A wheeled machine cart is held still by a pedal-operated floor lock under its 3 mm steel deck, and this part joins the two. The lock's top plate is 115 x 100 x 6 mm, with four 11 mm holes at 92 x 76 mm for M10 x 16 bolts put in from below. The deck's underside is 249 mm above the floor, and the lock's plate must sit 237 mm above it. Equipment covers the deck from above, so nothing there can be reached later. At worst a 300 N push on the cart acts wholly at the lock's foot, on the floor. Indoor workshop; 60 a year.

The two heights leave 12 mm between deck and lock, and I fill it with one solid plate of S235, laser-cut and welded under the deck. Nobody can hold a nut above, so the four holes are tapped M10. A 16 mm bolt through the lock's 6 mm plate leaves 10 mm of thread, one full diameter; the 3 mm deck alone couldn't give that.

The push makes 300 N x 0.237 m = 71 N m. Shared by two bolts across the shorter pitch of 76 mm, that is about 470 N each, which is little for M10.

The plate is 130 x 110 mm, so it stands 7.5 and 5 mm proud of the lock's plate. The weld runs round its upper edge, clear of the lock. Corners are rounded by 8 mm. It is powder-coated together with the cart, with the four threads plugged, since powder on their flanks would keep the bolts out.

The part in build123d (millimetres):

```python
"""Lock pad, from the middle of its underside, which lies on the lock's plate 237 mm above the floor. Of PAD only the thickness is used."""

from build123d import *

PAD = (280, 114, 12)
CASTOR_HOLES = [(x, y) for x in (-46, 46) for y in (-38, 38)]
Z = Vector(0, 0, 1)
UP = (Align.CENTER, Align.CENTER, Align.MIN)
CUT = Mode.SUBTRACT


def facing(at, way):
    return Plane(origin=tuple(at), z_dir=tuple(way)).location


def block(xs, ys, zs, mode=Mode.ADD, r=0, along=Axis.Z):
    """A box between the given limits, its edges along one axis rounded by r."""
    with BuildPart(mode=Mode.PRIVATE) as box:
        Box(abs(xs[1] - xs[0]), abs(ys[1] - ys[0]), abs(zs[1] - zs[0]))
        if r:
            fillet(box.edges().filter_by(along), r)
    add(Pos(sum(xs) / 2, sum(ys) / 2, sum(zs) / 2) * box.part, mode=mode)


def about(size):
    return -size / 2, size / 2


def rods(d, spots, way, length, mode=Mode.ADD):
    with Locations(*[facing(spot, way) for spot in spots]):
        Cylinder(d / 2, length, align=UP, mode=mode)


def holes(d, spots, way, depth):
    rods(d, spots, way, depth, CUT)


with BuildPart() as pad:
    block(about(130), about(110), (0, PAD[2]), r=8)
    holes(10, [(x, y, 0) for x, y in CASTOR_HOLES], Z, PAD[2])

result = pad.part
```
